Job: the half of a 60 mm mecanum toy wheel that sits on the drive shaft. Quantity 200,000 a year, finished as moulded.

Datum: wheel centre, z toward the car. The shaft ends at z = 0. It is 5.4 mm with two flats 3.7 apart up to z = 7, then round, 5.8 mm. It brings 0.06 N m and the wheel's 25 N. The car's bearing tube ends at z = 13. A 1.7 mm screw enters the shaft's end.

The outer flange meets you at z = -7.4. Its 7.6 mm pilot ends at z = -1.5. Its six holes lie on a 6.4 mm radius, between z = -10.5 and -12: two opposite ones of 2.3 mm, each in line with a roller's middle, and four of 1.9. Shaft end and pilot both carry gate scars: the shaft's midway between its flats, the pilot's 2.6 mm from the axle, square to the 2.3 mm holes.

Eight rollers, 12.6 mm thick, run 23.7 mm from the axle at 50 degrees to it; seen from the car, their near ends lean anticlockwise. Their cores end 14.7 mm from the middle and need 0.2 mm of play. You hold the flared end of each 2 mm pin, 3.2 mm wide.

This flange joins shaft, rollers and outer flange, so I mould it in one piece of ABS.

The socket splits the shaft's work. Its round bore, 5.95 mm from z = 6.8 to 12.4, steadies the wheel close to the bearing; the flats beyond take the torque. They have the same 0.15 mm of play as the round bore, so they share the bending with it. It ends 0.6 mm short of the bearing tube. A 1.5 mm floor lies between shaft end and pilot, and the screw clamps it. Pockets 0.6 mm deep on both sides keep the gate scars from holding the parts apart.

A drum of 14 mm radius carries the joint out to z = -7.4 and stays more than 3 mm clear of the rollers. Six pegs stand in it. The two thick ones have 0.15 mm of play and set the angle between the flanges; the thin ones have 0.3 and lie free.

Eight 2 mm lugs hold the pins. Their holes are countersunk on both faces, the one away from the roller for the flared tail, and are formed by the mould halves meeting inside them, so nothing is drilled.

The part in CadQuery (millimetres):

```python
"""Right inner flange."""

import math
import cadquery as cq


def sin(angle):
    return math.sin(math.radians(angle))


def cos(angle):
    return math.cos(math.radians(angle))


def tan(angle):
    return math.tan(math.radians(angle))


WALL = 1.5
RIB = 1.1
CASE_CORNER_R = 0.65
DRAFT, CORE_DRAFT = 1.0, 0.6
SHUT_OFF = 3  # the draft where a mould's halves pass each other
GATE_POCKET_D, GATE_POCKET = 1.8, 0.6  # room for a gate's scar
PEG_PLAY = 0.15
WHEEL_R = 30
HALF_TRACK = 63
ROLLERS, ROLLER_ANGLE = 8, 50
ROLLER_R = 6.3
LUG_R = 2.7
ROLLER_CIRCLE = WHEEL_R - ROLLER_R
LUG_CREST_R = WHEEL_R - 1  # the lugs stay under the treads, clear of the floor when the wheel leans in its play
CORE_L = 29.4
END_PLAY, LUG_T = 0.4, 2
LUG_AT = (CORE_L + END_PLAY) / 2
LUG_FACE = LUG_AT + LUG_T
PIN_SLIP_D = 2.1
RIVET_HEAD_D = 3.2
RIVET_CONE = 55
LUG_SINK = (RIVET_HEAD_D - PIN_SLIP_D) / 2 / tan(RIVET_CONE)
FLANGE_R, FLANGE_Z0, FLANGE_Z1, SLIT_X, SLIT_W, SLIT_END, LOBE_TIP = 27.8, 12.7, 14.7, 19.6, 1.1, 4.5, 4.5
LOBE_WEB_X, LOBE_WEB_Y, LOBE_WEB_T = (17.2, 20.3), (2.5, 11), 1.2  # bridges each slit from behind and braces the lug
HUB_JOINT_Z = 7.4
HUB_CAP_Z = 12
HUB_PEG_CIRCLE, HUB_PEG_GAP = 6.4, 0.1
HUB_PEGS = [(2.3, PEG_PLAY), (1.9, 2 * PEG_PLAY), (1.9, 2 * PEG_PLAY)] * 2  # hole and play: two thick pegs clock the flanges, the thin ones lie free
DRUM_R, HUB_TUBE_D, HUB_SEAT_Z, HUB_SOCKET_D, HUB_END_Z = 14, 7.6, 3, 9, -12.4
HUB_GATES = [(0, -2.6), (0, 2.6)]  # on the end of the outer flange's pilot
SHAFT_D, SHAFT_FLATS = 5.4, 3.7  # the standard double-flat shaft of toy wheels
WHEEL_CLEAR_D = 1.9
CASE_WALL = 1.3
GEAR_PLAY = 0.2
JOURNAL_D = 6
JOURNAL_Z = (21, 56)


def block(xs, ys, zs):
    size = [b - a for a, b in (xs, ys, zs)]
    return cq.Workplane("XY", origin=(xs[0], ys[0], zs[0])).box(*size, centered=False)


def posts(places, d, root, tip, draft=CORE_DRAFT):
    """Round bosses along z: d across at the tip, wider toward the root by their draft."""
    length = abs(tip - root)
    radii = (d / 2 + length * tan(draft), d / 2)[::1 if tip > root else -1]
    if draft:
        post = cq.Solid.makeCone(*radii, length)
    else:
        post = cq.Solid.makeCylinder(d / 2, length)
    return (
        cq.Workplane("XY", origin=(0, 0, min(root, tip)))
        .pushPoints(places)
        .eachpoint(lambda place: post.moved(place), True)
    )


def bores(places, d, mouth, floor, draft=0.0):
    """Cores of holes along z, d across at the floor."""
    return posts(places, d, mouth, floor, draft)


def lead_in(places, d, mouth, way, size=0.3):
    """The chamfer at the mouth of a hole that runs up (way 1) or down (-1)."""
    return bores(places, d - 0.1, mouth, mouth + way * (size + 0.05), 45)


def level_edges(piece, z):
    return piece.edges().filter(lambda edge: all(abs(edge.positionAt(t).z - z) < 0.01 for t in (0, 0.4, 1)))


def roller_plane(along):
    """The plane across the first roller's pin, this far along it."""
    return cq.Plane(
        origin=(ROLLER_CIRCLE, along * sin(ROLLER_ANGLE), along * cos(ROLLER_ANGLE)),
        xDir=(1, 0, 0),
        normal=(0, sin(ROLLER_ANGLE), cos(ROLLER_ANGLE)),
    )


def shut_off():
    """The plane on which the mould's halves meet in the first lug's hole; it looks toward the lug's tip."""
    return cq.Plane(
        origin=roller_plane(LUG_AT + LUG_T / 2).origin,
        xDir=(1, 0, 0),
        normal=(0, cos(SHUT_OFF), sin(SHUT_OFF)),
    )


def lug_hole():
    """The first lug's hole, countersunk from both faces. It draws along the axle: on each side of the shut-off it is half round, and open the other way."""
    inside = roller_plane(LUG_AT)
    hole = cq.Workplane("XY")
    for way in (-1, 1):
        side = cq.Workplane(shut_off()).rect(WHEEL_R, WHEEL_R).extrude(-way * WHEEL_R)
        half = (
            cq.Workplane(inside)
            .center(0, way * PIN_SLIP_D / 2)
            .slot2D(2 * PIN_SLIP_D, PIN_SLIP_D, 90)
            .extrude(LUG_T)
            .intersect(side)
        )
        hole = half if way == -1 else hole.union(half)
    depth = LUG_SINK + 0.1
    for mouth, way in ((0, 1), (LUG_T, -1)):
        sink = (
            cq.Workplane(cq.Plane(inside.origin, inside.xDir, inside.yDir * -1))
            .polyline([
                (0, mouth),
                (RIVET_HEAD_D / 2, mouth),
                (RIVET_HEAD_D / 2 - depth * tan(RIVET_CONE), mouth + way * depth),
                (0, mouth + way * depth),
            ])
            .close()
            .revolve(360, (0, 0, 0), (0, 1, 0))
        )
        hole = hole.union(sink)
    return hole


def lobed_plate():
    """What both flanges share: a plate whose lobes each end in a slanted lug, which widens toward its root."""
    outer, flare = ROLLER_CIRCLE + LUG_R, SLIT_X - ROLLER_CIRCLE
    heel = LUG_FACE / sin(ROLLER_ANGLE) - FLANGE_Z1 / tan(ROLLER_ANGLE)  # where a lug's outer face meets the plate's
    root = (LUG_FACE * cos(ROLLER_ANGLE) - FLANGE_Z0) / sin(ROLLER_ANGLE)
    tangent = math.degrees(math.atan2(root, flare) - math.acos(LUG_R / math.hypot(flare, root)))
    flanks = [(LUG_R * cos(tangent), LUG_R * sin(tangent)), (flare, root), (flare, -3 * LUG_R), (LUG_R, -3 * LUG_R), (LUG_R, 0)]
    lug = (
        cq.Workplane(roller_plane(LUG_AT))
        .polyline(flanks)
        .threePointArc((0, LUG_R), flanks[0])
        .close()
        .extrude(LUG_T)
        .intersect(cq.Workplane("XY", origin=(0, 0, FLANGE_Z1)).circle(LUG_CREST_R).extrude(-2 * WHEEL_R))
        .union(block(LOBE_WEB_X, LOBE_WEB_Y, (FLANGE_Z0 - LOBE_WEB_T, FLANGE_Z0)))
        .cut(lug_hole())
    )
    slit = SLIT_END + SLIT_W / 2
    notch = (
        cq.Workplane("XY", origin=(0, 0, FLANGE_Z0))
        .moveTo(SLIT_X - SLIT_W, slit)
        .threePointArc((SLIT_X - SLIT_W / 2, SLIT_END), (SLIT_X, slit))
        .lineTo(SLIT_X, heel)
        .lineTo(outer, heel)
        .lineTo(FLANGE_R, LOBE_TIP)
        .lineTo(FLANGE_R, 0)
        .lineTo(outer + 6, 0)
        .lineTo(outer + 6, FLANGE_R)
        .lineTo(SLIT_X - SLIT_W, FLANGE_R)
        .close()
        .extrude(FLANGE_Z1 - FLANGE_Z0)
    )
    plate = cq.Workplane("XY", origin=(0, 0, FLANGE_Z0)).circle(FLANGE_R + 1).extrude(FLANGE_Z1 - FLANGE_Z0)
    for k in range(ROLLERS):
        plate = plate.cut(notch.rotate((0, 0, 0), (0, 0, 1), k * 360 / ROLLERS))
    for k in range(ROLLERS):
        plate = plate.union(lug.rotate((0, 0, 0), (0, 0, 1), k * 360 / ROLLERS))
    return plate


def hub_pegs():
    return [((HUB_PEG_CIRCLE * cos(k * 360 / len(HUB_PEGS)), HUB_PEG_CIRCLE * sin(k * 360 / len(HUB_PEGS))), *peg) for k, peg in enumerate(HUB_PEGS)]


def shaft_section(z, play=0.0):
    r, y = (SHAFT_D + play) / 2, (SHAFT_FLATS + play) / 2
    x = math.sqrt(r**2 - y**2)
    return (
        cq.Workplane("XY", origin=(0, 0, z))
        .moveTo(-x, -y)
        .lineTo(x, -y)
        .threePointArc((r, 0), (x, y))
        .lineTo(-x, y)
        .threePointArc((-r, 0), (-x, -y))
        .close()
        .val()
    )


AXIS = [(0, 0)]

seat = WALL - HUB_SEAT_Z
flange = lobed_plate().union(posts(AXIS, 2 * DRUM_R, FLANGE_Z0 + 0.5, -HUB_JOINT_Z, DRAFT))
flange = (
    level_edges(flange, FLANGE_Z0)
    .filter(lambda edge: edge.geomType() == "CIRCLE" and DRUM_R < edge.radius() < DRUM_R + 1)
    .fillet(RIB / 2)
)
flange = flange.cut(bores(AXIS, 2 * (DRUM_R - RIB), FLANGE_Z1, CASE_WALL - HUB_JOINT_Z, DRAFT))
flange = flange.union(posts(AXIS, HUB_TUBE_D + 2.5, -HUB_JOINT_Z + 1, seat + WALL))
flange = level_edges(flange, CASE_WALL - HUB_JOINT_Z).fillet(CASE_CORNER_R)
flange = level_edges(flange, -HUB_JOINT_Z).fillet(CASE_CORNER_R + RIB)
flange = (
    flange.union(posts(AXIS, HUB_SOCKET_D, seat + WALL, -HUB_END_Z))
    .cut(bores(AXIS, HUB_TUBE_D + 0.15, -HUB_JOINT_Z, seat, CORE_DRAFT))
    .cut(lead_in(AXIS, HUB_TUBE_D + 0.3, -HUB_JOINT_Z, 1))
    .cut(bores(AXIS, WHEEL_CLEAR_D, seat, seat + WALL))
)
# The socket takes the shaft's round part and its flats: both share the bending, and the flats take the torque
flats = HALF_TRACK - JOURNAL_Z[1] - GEAR_PLAY
narrowing = 2 * (flats - seat - WALL) * tan(CORE_DRAFT)
socket = cq.Solid.makeLoft([shaft_section(seat + WALL, PEG_PLAY - narrowing), shaft_section(flats, PEG_PLAY)])
flange = flange.cut(cq.Workplane(obj=socket))
# Pockets clear the gates' scars on the shaft's end and on the outer flange's pilot
pocket = (
    cq.Workplane("XY", origin=(0, 0, seat + WALL))
    .rect(SHAFT_D - 0.2, GATE_POCKET_D)
    .extrude(-GATE_POCKET)
    .edges("|Z")
    .fillet(0.8)
)
flange = (
    flange.cut(pocket)
    .cut(bores(HUB_GATES, GATE_POCKET_D, seat, seat + GATE_POCKET, 5))
    .cut(bores(AXIS, JOURNAL_D - 0.2 + PEG_PLAY, -HUB_END_Z, flats, CORE_DRAFT))
    .cut(lead_in(AXIS, JOURNAL_D + PEG_PLAY, -HUB_END_Z, -1))
)
for place, hole, play in hub_pegs():
    flange = flange.union(posts([place], hole + 0.5, -HUB_JOINT_Z, WALL + HUB_PEG_GAP - HUB_CAP_Z, DRAFT))
    flange = flange.union(posts([place], hole - play, -HUB_JOINT_Z, 0.2 - HUB_CAP_Z, 0))
flange = flange.edges("<Z").chamfer(0.3)

result = flange
```
